- Needed: 80,000 a year, four for each toy robot that a child assembles by hand.
- Job: to carry a freely turning wheel on a leg and keep it from coming off.
- Datum: the leg's flat outer face. A fixed peg stands out from it, 11.6 mm wide, 4.4 mm thick and 12.2 mm long, with a half-round tip. Both flat sides have a round pit 3.6 mm across and 1.4 mm deep, centred 6.4 mm from the leg.
- The wheel's bore is 12.5 mm long. It is 15.5 mm across at the outer end and narrows toward the leg by 1 degree a side. Outside it lies a recess 17.2 mm across and 1.5 mm deep.
- Load: 7 N across the axle, 7.65 mm from the leg, and 2 N along it in either direction.
- Indoor floors, some dust, no lubricant.

The peg is flat and the wheel needs something round, so the hub is a round sleeve with a flat slot inside, moulded in ABS. Its journal is 15.2 mm across under the flange and tapers by 1 degree, like the bore, which keeps 0.3 mm of play along its whole length. Pressure is only 7/(15.2 × 12.5) = 0.04 MPa, so it can run dry.

The flange is 16.4 mm across and overlaps the bore by 0.45 mm a side. It clears the recess by 0.4 mm, so the wheel runs on the journal alone. From leg to flange is 12.8 mm, 0.3 mm more than the bore. A flat on the flange gives the gate's stub room.

Two pips on spring tabs catch the peg's pits. The pips are 0.15 mm high and the tabs 11.6 mm long. The pips lift 0.14 mm, and the upper edge of a pip's flat top must lift as far, only 3.6 mm from the tab's root: 1.5 × 1.2 × 0.14/3.6² = 2 % strain, under the 3 % that ABS bears in repeated fitting. Pips of 0.3 mm on tabs of 10.6 mm would lift 0.29 mm at 2.85 mm from the root: 1.5 × 1.2 × 0.29/2.85² = 6.4 %, about twice what ABS bears. Repeated fitting must still be tested, and with it the pips' hold against the 2 N along the axle.

The model, in build123d:

```python
"""Hub. A stub axle that snaps over a pin; its flange keeps the wheel on."""

import math
from build123d import *

PITCH = 20.0
WALL = 1.2
DRAFT = 0.6
ROUND_DRAFT = 1.0               # on the journal and the flange
GATE_FLAT = 0.3                 # gives the gate's stub room on the flange
PIN_WIDTH = 11.6
PIN_HEIGHT = 12.2
SLEEVE_BORE = 12.4
SLEEVE_WALL = 1.25
SLOT = 4.42
PIP_D = 3.75                    # tight in the pin's pit
PIP = 0.15                      # low, to spare the tabs in repeated fitting
PIP_FLANK = 30
TAB_WIDTH = 5.4                 # each pip sits on a spring tab that hangs from the top of the slot's wall
TAB_LENGTH = 11.6
SLIT_DRAFT = 3.0                # beside the tabs, where the mould's steel shuts on steel
HUB_FLANGE_D = 16.4
HUB_D = 15.2
HUB_FLANGE = 1.5
WHEEL_WIDTH = 13.0
WHEEL_PLAY = 0.3                # on the journal's diameter, and along it
THRUST_COLLAR = 1.0             # the nave stands proud of the wheel's back, and holds the rim off the leg
PIP_Z = PIN_HEIGHT - PIN_WIDTH / 2
HUB_LENGTH = WHEEL_PLAY + THRUST_COLLAR + WHEEL_WIDTH
ON_BASE = (Align.CENTER, Align.CENTER, Align.MIN)


def run(height, angle):
    """The length of a ramp."""
    return height / math.tan(math.radians(angle))


def rise(length, angle):
    """The height of a ramp."""
    return length * math.tan(math.radians(angle))


def downward(z):
    return Plane((0, 0, z), x_dir=(1, 0, 0), z_dir=(0, 0, -1))


def strip(x0, x1, width):
    with BuildSketch() as outline:
        with Locations(((x0 + x1) / 2, 0)):
            Rectangle(x1 - x0, width)
    return outline.sketch


def tab_slits():
    """The slits that free a spring tab in each wall of the slot, from the foot up to the tab's root."""
    with BuildPart() as slits:
        with BuildSketch():
            with GridLocations(TAB_WIDTH + WALL, SLOT + SLEEVE_WALL, 2, 2):
                Rectangle(WALL + 2 * rise(TAB_LENGTH, SLIT_DRAFT), 2 * SLEEVE_WALL)
        extrude(amount=TAB_LENGTH, taper=SLIT_DRAFT)
    return slits.part


def sleeve_room(height):
    """A close slot for the pin's tongue between two hollows, drawn from both ends to a pip on each wall of the slot."""
    with BuildPart() as room:
        for end, reach in ((Plane.XY, PIP_Z), (downward(height), height - PIP_Z)):
            spread = 2 * rise(reach, DRAFT)
            with BuildSketch(end):
                Circle((SLEEVE_BORE + spread) / 2)
                with GridLocations(0, SLOT + SLEEVE_WALL, 1, 2):
                    Rectangle(PITCH, SLEEVE_WALL - spread, mode=Mode.SUBTRACT)
            extrude(amount=reach, taper=DRAFT)
        for side in (1, -1):
            with Locations(Plane((0, side * (SLOT / 2 + PIP / 3), PIP_Z), z_dir=(0, -side, 0))):
                Cone(PIP_D / 2 + run(PIP / 3, PIP_FLANK), PIP_D / 2 - run(PIP, PIP_FLANK), PIP * 4 / 3, align=ON_BASE, mode=Mode.SUBTRACT)
        add(tab_slits())
    return room.part


neck = HUB_LENGTH - HUB_FLANGE
with BuildPart() as hub:
    with BuildSketch(downward(neck)):
        Circle(HUB_D / 2)
    extrude(amount=neck, taper=ROUND_DRAFT)
    with BuildSketch(Plane.XY.offset(neck)):
        Circle(HUB_FLANGE_D / 2)
        add(strip(HUB_FLANGE_D / 2 - GATE_FLAT, HUB_FLANGE_D, HUB_FLANGE_D), mode=Mode.SUBTRACT)
    extrude(amount=HUB_FLANGE, taper=ROUND_DRAFT)
    add(sleeve_room(HUB_LENGTH), mode=Mode.SUBTRACT)

result = hub.part
```
